The filler cap of a drone's 20 L spray tank has to let air in while the pumps draw up to 16 L/min, and keep rain and hose water out. I need the piece that covers that air hole.

Take the middle of the cap's flat top as datum. The flat is about 66 mm across. Its edge rounds down into a side about 75 mm across, with grip ribs that begin 4 mm below the top. A round sleeve runs down from it for 10 mm; its bore narrows from 16 to 15.8 mm, and its lower edge is free. A rubber one-way valve hangs on the outside of the sleeve, and its lips close in from 14 mm below the top, so nothing may reach that far.

The piece carries no load beyond a knock or a tug from a gloved hand. It meets crop chemicals and sun. 300 a year.

Air must get in by a path that falling water cannot follow. I make a round hood, 83 mm across with a slightly crowned top, that stands 1 mm off the cap on four low ribs. Air rises behind the hood's skirt, runs inward and goes down the sleeve past a cross-shaped stem.

A flat hood would stop rain, but not a hose: a level jet would run straight through the 1 mm gap into the sleeve. So the hood has a skirt 2 mm thick that hangs to 3 mm below the flat. This leaves 2 mm round the cap's side for the air and stays 1 mm above the grip ribs. A jet that strikes the cap's side can still climb behind the skirt, so the first hood has to be hosed from all sides on its cap before more are made.

The tightest place is where the gap meets the stem, about 41 mm². At 16 L/min the air moves at 6.5 m/s there, which costs well under a millibar.

PP resists the chemicals, stands the sun in a UV-stabilised grade, and is supple enough for a snap fit. Two barbs on one arm of the cross spread to 16.8 mm below the 15.8 mm bore. They catch 10.2 mm down, just past the sleeve's edge, and the stem ends at 13 mm, clear of the valve's lips. An arm that was solid from barb to barb would be 0.8 mm wider than the sleeve's 16 mm mouth, and forcing it in would crush them. So this arm has two slits, each 2.5 mm in from an edge and 1.5 mm wide at its closed end, from the stem's lower end up to 1 mm below the cap's top. Each barb rides on a leg that bends in by the needed 0.5 mm at about 2% strain, which PP takes easily. Hood, ribs, stem and barbs come out as one moulding, with slides in the tool for the barbs, which have to work inside the skirt.

The part in FreeCAD (millimetres):

```python
"""Cap vent. A rain hood on four feet; air passes up behind its skirt and down along the cross-shaped stem."""

import math
import FreeCAD as App
import Part
from FreeCAD import Vector

FINE_DRAFT = 0.6
VENT_BARB = 10.2
ORIGIN = Vector(0, 0, 0)
UP = Vector(0, 0, 1)


def mirrored(half):
    """The corners of a symmetric outline, from those of its right half."""
    return [*half, *[(-x, z) for x, z in reversed(half)]]


def outline(corners):
    """A polygon in (x, z)."""
    points = [Vector(x, 0, z) for x, z in corners]
    return Part.Face(Part.makePolygon(points + points[:1]))


def oblong(w, h, z):
    """A rectangular wire about the z axis."""
    points = [Vector(sx * w / 2, sy * h / 2, z) for sx, sy in ((1, -1), (1, 1), (-1, 1), (-1, -1))]
    return Part.makePolygon(points + points[:1])


def pad(face, start, end):
    """Extrudes an (x, z) sketch from start to end, with depth along -y."""
    return face.translated(Vector(0, -start, 0)).extrude(Vector(0, start - end, 0))


# the skirt keeps a level jet out of the gap
hood = outline([(0, 1), (39.45, 1), (39.5, -3), (41.5, -3), (41.4, 4.5), (0, 5.2)]).revolve(ORIGIN, UP, 360)
rim = [e for e in hood.Edges if all(abs(v.Z - 4.5) < 1e-4 for v in e.Vertexes)]
hood = hood.makeFillet(2, rim)

inset = 2 * 14 * math.tan(math.radians(FINE_DRAFT))
blade = Part.makeLoft([oblong(15.93, 2.4, 1), oblong(15.93 - inset, 2.4 - inset, -13)], True, True)
foot = Part.makeBox(56, 2, 1, Vector(-28, -1, 0))
parts = []
for angle in (0, 90):
    parts.append(blade.rotated(ORIGIN, UP, angle))
    parts.append(foot.rotated(ORIGIN, UP, angle))
parts.append(pad(outline(mirrored([(7.6, -13), (8.4, -10.8), (8.4, -VENT_BARB)])), -1, 1))  # barbs under the cap's sleeve
vent = hood.multiFuse(parts).removeSplitter()

for s in (1, -1):  # a slit behind each barb leaves it a springy leg
    slit = pad(outline([(s * 3.8, -14), (s * 5.6, -14), (s * 5.45, -1), (s * 3.95, -1)]), -2, 2)
    top = [e for e in slit.Edges if abs(e.CenterOfMass.z + 1) < 1e-4 and e.Length > 2]
    vent = vent.cut(slit.makeFillet(0.7, top))

result = vent.removeSplitter()
Part.show(result)
```
